This is the outer half of a folding joint in a drone's arm. Datum: the seam at x = 0 on the tube's axis, x outward, z up.

- Outer tube: octagonal, 22 wide, 30 high, bevels 6, corners rounded to 3.4; its end is at x = 9.
- Inner half: a flat face at x = 0. Its pivot lugs have round ends of radius 5.5 and leave a gap from z = −7.4 to 7.6.
- Pivot: vertical at x = 0, y = −7.7, with two flanged bushes, 7 outside, flanges 10 × 1.
- Lock: the inner half's lugs face each other at z = −11.5 and 9.5, beyond y = 13.5 and back to x = −22. A vertical M5 screw at x = −14, y = 20 has a 60° cone, 8 wide, that must pull the seam shut.
- Fold: 90° clockwise from above.
- Three leads, 3.4, 3.4 and 2 thick, pass through in a nylon liner that keeps them off the metal. It is bonded into the tube's end, and its nose, 9.8 × 21.8 outside and 8 × 20 inside, ends 0.3 short of the seam.
- Load: 45 N upward at x = 301.
- 360 a year.

The load is 13.5 N m at the seam, and the pivot and lock need true faces, so I mill the part from 6061-T6 and anodise it.

A 32 mm sleeve, 27 × 35 outside, leaves walls of about 2.5 mm round the tube. The socket is 23 mm deep, for epoxy; a slit underneath and an M3 screw pinch it.

The knuckle is 12.8 mm high: the 15 mm gap less two flanges and 0.2 of play. It lies within the sleeve's width, with notches above and below for the other half's lugs.

On the far side a tongue 20.85 mm high enters the 21 mm lock gap. Its 60° seat stands at x = −13.94, so the cone pulls the arm 0.06 mm inward and shuts the seam.

The leads and their liner take a slot 10 wide and 22 high, centred at y = 4.6, beside the pivot.

The part in FreeCAD (millimetres):

```python
"""Outer hinge."""

import FreeCAD as App
import Part
from FreeCAD import Vector
from math import radians, sin, sqrt, tan

M3 = 3
M3_CLEAR = 3.4
LEAD_IN = 0.5
CORNER = 3.4  # inside corners of milled fittings
TUBE_W, TUBE_H, TUBE_BEVEL = 22, 30, 6
SOCKET_PLAY = 0.05  # a side, taken up by the pinch screw, and in the fold joints filled with epoxy
SLEEVE_W, SLEEVE_H, SLEEVE_BEVEL = 27, 35, 7.5
INNER_L, OUTER_L = 48, 32
OUTER_SOCKET = 23
WAY_H = 22
FOLD_WAY_W, FOLD_WAY_Y = 10, 4.6  # the leads' way past the pivot
KNUCKLE_R = 5.5
KNUCKLE_FLANK = 5.2
KNUCKLE_GAP = 0.3
PIVOT_ROOM = KNUCKLE_R + KNUCKLE_GAP
PIVOT_Y = PIVOT_ROOM - SLEEVE_W / 2
KNUCKLE_HALF = 6.4
BUSH_D = 7
BOSS_L, BLOCK_L, BOSS_Y, BOSS_CORNER = 22, 12, 26, 5
LOCK_X = -14
LOCK_Y = 20
LOCK_FLOOR = -11.5
LOCK_LUG_Z = 9.5
LOCK_CLEAR = 5.5
LOCK_DRAW = 0.06
CONE_D = 8
CONE_ANGLE = 60
TONGUE_TOP, TONGUE_BOTTOM = LOCK_LUG_Z - 0.1, LOCK_FLOOR + 0.05
PINCH_L, PINCH_HALF, PINCH_DROP, PINCH_Z = 13, 6, -25.5, -21.9
SLIT, SLIT_SAW_R, SLIT_Z = 1, 25, -33


def mirrored(half):
    """A closed outline from its right half."""
    return [*half, *[(-u, v, r) for u, v, r in reversed(half)]]


def outline(corners):
    """A closed wire in the XY plane, from corners given as x, y and radius."""
    points = [Vector(x, y, 0) for x, y, r in corners]
    starts, ends, arcs = [], [], []
    for i, (x, y, r) in enumerate(corners):
        p = points[i]
        if not r:
            starts.append(p)
            ends.append(p)
            arcs.append(None)
            continue
        back = (points[i - 1] - p).normalize()
        ahead = (points[(i + 1) % len(points)] - p).normalize()
        half = back.getAngle(ahead) / 2
        start = p + back * (r / tan(half))
        end = p + ahead * (r / tan(half))
        middle = p + (back + ahead).normalize() * (r / sin(half) - r)
        starts.append(start)
        ends.append(end)
        arcs.append(Part.Arc(start, middle, end).toShape())
    edges = []
    for i, arc in enumerate(arcs):
        edges.append(Part.LineSegment(ends[i - 1], starts[i]).toShape())
        if arc:
            edges.append(arc)
    return Part.Wire(edges)


def along_x(x, wire):
    """A wire drawn in XY, placed at x so that it reads y, z."""
    place = App.Placement(Vector(x, 0, 0), App.Rotation(Vector(1, 1, 1), 120))
    return wire.transformed(place.toMatrix())


def tube_section(grow=0):
    w, h = TUBE_W / 2 + grow, TUBE_H / 2 + grow
    bevel = TUBE_BEVEL + grow * (2 - sqrt(2))
    r = CORNER + grow
    return outline(mirrored([(w - bevel, -h, r), (w, bevel - h, r), (w, h - bevel, r), (w - bevel, h, r)]))


def pinched_section(half, top, bevel_top):
    """A sleeve's outline, with the lug for its pinch screw underneath."""
    low = -SLEEVE_H / 2
    return outline(mirrored([
        (PINCH_HALF, PINCH_DROP, 0),
        (PINCH_HALF, low, CORNER),
        (half, low + half - PINCH_HALF, 0),
        (half, top - bevel_top, 0),
        (half - bevel_top, top, 0),
    ]))


def tube_socket(mouth, depth):
    """The room for a tube's end, with its lead-in; it runs from the mouth toward -x."""
    room = Part.Face(along_x(mouth - depth, tube_section(SOCKET_PLAY))).extrude(Vector(depth, 0, 0))
    lead_in = Part.makeLoft([
        along_x(mouth - LEAD_IN, tube_section(SOCKET_PLAY)),
        along_x(mouth, tube_section(SOCKET_PLAY + LEAD_IN)),
    ], True, True)
    return [room, lead_in]


def pinch_cut(at, half, saw_at):
    """A slit in the plane y = 0 and the M3 screw across it: clear on +y, tapped on -y."""
    x, z = at
    saw_x, saw_z = saw_at
    return [
        Part.makeCylinder(SLIT_SAW_R, SLIT, Vector(saw_x, -SLIT / 2, saw_z), Vector(0, 1, 0)),
        Part.makeCylinder(M3 / 2, half + 1, Vector(x, 0, z), Vector(0, -1, 0)),
        Part.makeCylinder(M3_CLEAR / 2, half + 1, Vector(x, 0, z), Vector(0, 1, 0)),
    ]


OUTER_PINCH = (OUTER_L - PINCH_L / 2, PINCH_Z)


def pivot_nose():
    """The pivot's knuckle, whose round end points to -x."""
    low = -SLEEVE_W / 2
    top = low + PIVOT_ROOM + KNUCKLE_R
    plan = outline([
        (KNUCKLE_R, low, 0),
        (KNUCKLE_R, top, 0),
        (-KNUCKLE_R, top, KNUCKLE_R),
        (-KNUCKLE_R, low, KNUCKLE_R),
    ])
    plan.translate(Vector(0, 0, -KNUCKLE_HALF))
    nose = Part.Face(plan).extrude(Vector(0, 0, 2 * KNUCKLE_HALF))
    flank = Part.makeBox(SLEEVE_W, SLEEVE_W, SLEEVE_H,
                         Vector(-SLEEVE_W / 2, PIVOT_Y + KNUCKLE_FLANK, -SLEEVE_H / 2))
    return nose.cut(flank)


def pivot_notches(floor):
    """The room above and below the pivot, in the half that lies toward +x."""
    right, back = PIVOT_ROOM, PIVOT_Y + PIVOT_ROOM
    plan = outline([
        (right - SLEEVE_W, back - SLEEVE_W, 0),
        (right, back - SLEEVE_W, 0),
        (right, back, PIVOT_ROOM),
        (right - SLEEVE_W, back, 0),
    ])
    plan.translate(Vector(0, 0, floor))
    upper = Part.Face(plan).extrude(Vector(0, 0, SLEEVE_H / 2))
    return [upper, upper.mirror(Vector(0, 0, 0), Vector(0, 0, 1))]


def fold_way():
    r = FOLD_WAY_W / 2
    s = WAY_H / 2 - r
    a, b = Vector(FOLD_WAY_Y + r, -s, 0), Vector(FOLD_WAY_Y + r, s, 0)
    c, d = Vector(FOLD_WAY_Y - r, s, 0), Vector(FOLD_WAY_Y - r, -s, 0)
    slot = Part.Wire([
        Part.LineSegment(a, b).toShape(),
        Part.Arc(b, Vector(FOLD_WAY_Y, s + r, 0), c).toShape(),
        Part.LineSegment(c, d).toShape(),
        Part.Arc(d, Vector(FOLD_WAY_Y, -s - r, 0), a).toShape(),
    ])
    return Part.Face(along_x(-INNER_L, slot)).extrude(Vector(2 * INNER_L, 0, 0))


def countersunk_hole(at, radius, sink_radius, angle):
    """A hole down from its countersink's rim."""
    down = Vector(0, 0, -1)
    hole = Part.makeCylinder(radius, SLEEVE_H, at, down)
    sink = Part.makeCone(sink_radius, 0, sink_radius / tan(radians(angle / 2)), at, down)
    return hole.fuse(sink)


side = SLEEVE_W / 2
top = SLEEVE_H / 2
sleeve = Part.Face(along_x(0, pinched_section(side, top, SLEEVE_BEVEL))).extrude(Vector(OUTER_L, 0, 0))
# the lug is only as long as the pinch
sleeve = sleeve.cut(Part.makeBox(OUTER_L - PINCH_L, SLEEVE_W, SLEEVE_H, Vector(0, -side, -top - SLEEVE_H)))

# the lock block, and the tongue that lies between the inner half's lugs
bevel_y = side - SLEEVE_BEVEL
block_half = -TONGUE_BOTTOM
root_y = bevel_y + top - block_half
head = outline([
    (bevel_y, -top, 0),
    (root_y, -block_half, CORNER),
    (BOSS_Y, -block_half, 0),
    (BOSS_Y, block_half, 0),
    (root_y, block_half, CORNER),
    (bevel_y, top, 0),
])
block = Part.Face(along_x(0, head)).extrude(Vector(BLOCK_L, 0, 0))
tongue = outline([
    (0, side + KNUCKLE_GAP, 0),
    (0, BOSS_Y, 0),
    (-BOSS_L, BOSS_Y, BOSS_CORNER),
    (-BOSS_L, side + KNUCKLE_GAP, BOSS_CORNER),
])
tongue.translate(Vector(0, 0, TONGUE_BOTTOM))
tongue = Part.Face(tongue).extrude(Vector(0, 0, TONGUE_TOP - TONGUE_BOTTOM))

# the knuckle; folded, its side and the walls of its notches stop on the inner half
body = sleeve.fuse(block).fuse(tongue).fuse(pivot_nose()).removeSplitter()

for tool in [
    *pivot_notches(KNUCKLE_HALF),
    *tube_socket(OUTER_L, OUTER_SOCKET),
    fold_way(),
    countersunk_hole(Vector(0, PIVOT_Y, KNUCKLE_HALF), BUSH_D / 2, BUSH_D / 2 + 0.3, 90),
    countersunk_hole(Vector(LOCK_X + LOCK_DRAW, LOCK_Y, TONGUE_TOP), LOCK_CLEAR / 2, CONE_D / 2, CONE_ANGLE),
    *pinch_cut(OUTER_PINCH, PINCH_HALF, (OUTER_L, SLIT_Z)),
]:
    body = body.cut(tool)

result = body.removeSplitter()
Part.show(result)
```
